On the turning shaft of a disc picker, something must show a proximity switch the home position and also end the turn, which works 90 degrees each way, before 180 degrees, or the vacuum tubes wind up. The shaft is 16 mm thick with a flat 1 mm deep facing forward, 1.5 to 10.5 mm below the level of the switch's face; the 8 mm switch looks down with its axis 30 mm behind the shaft's and sees any metal within 2 mm, and a flat slide face stands 38 mm behind the shaft's axis. The motor gives 2 N m at most, and the yearly need is 40.

One milled piece of 6061 does both jobs. It is a 10 mm thick collar, 50 mm in diameter, with a flag 14 mm wide that reaches 35 mm from the axis.

The switch covers 26 to 34 mm, so the flag fills its view and the round body, ending at 25 mm, stays out of it. The top lies 1 mm under the switch, half its range. The flag's rounded corners pass the slide with more than 2 mm to spare.

Opposite the flag, an M5 thread runs in to the bore. Its screw bears on the shaft's flat, so the flag always returns to the same angle. I use a 30 mm long screw on purpose: its head stands out to 42 mm and meets the slide at about 148 degrees either way, which makes the hard stop. A small flat, 24 mm from the axis, gives the drill a square start.

The model, in CadQuery:

```python
"""Picker collar. The origin lies on the shaft's axis at the collar's underside, 11 mm below the switch's face; z points up and y to the back."""

import cadquery as cq

LEAD_IN = 0.5
PICKER_SHAFT_D = 16
COLLAR_D = 50
SHAFT_FLAT = 1
HOME_FLAG = (14, 35)

DISC_T = 10

flag = (
    cq.Workplane("XY")
    .center(0, HOME_FLAG[1] / 2)
    .rect(*HOME_FLAG)
    .extrude(DISC_T)
    .edges("|Z and >Y")
    .fillet(2)
)

# a flat to start the drill on
flat = (
    cq.Workplane("XY")
    .center(0, -COLLAR_D / 2)
    .rect(COLLAR_D, 2 * SHAFT_FLAT)
    .extrude(DISC_T)
)

bore = cq.Workplane("XZ", origin=(0, 0, DISC_T / 2)).circle(5 / 2).extrude(COLLAR_D)

collar = (
    cq.Workplane("XY")
    .circle(COLLAR_D / 2)
    .extrude(DISC_T)
    .union(flag)
    # the corners where the flag leaves the disc
    .edges("|Z")
    .edges(
        cq.selectors.BoxSelector(
            (-HOME_FLAG[0], 1, -1), (HOME_FLAG[0], COLLAR_D / 2, DISC_T + 1)
        )
    )
    .fillet(8)
    .cut(flat)
    .faces(">Z")
    .workplane(origin=(0, 0, DISC_T))
    .cskHole(PICKER_SHAFT_D, PICKER_SHAFT_D + 2 * LEAD_IN, 90)
    .cut(bore)
)

result = collar
```
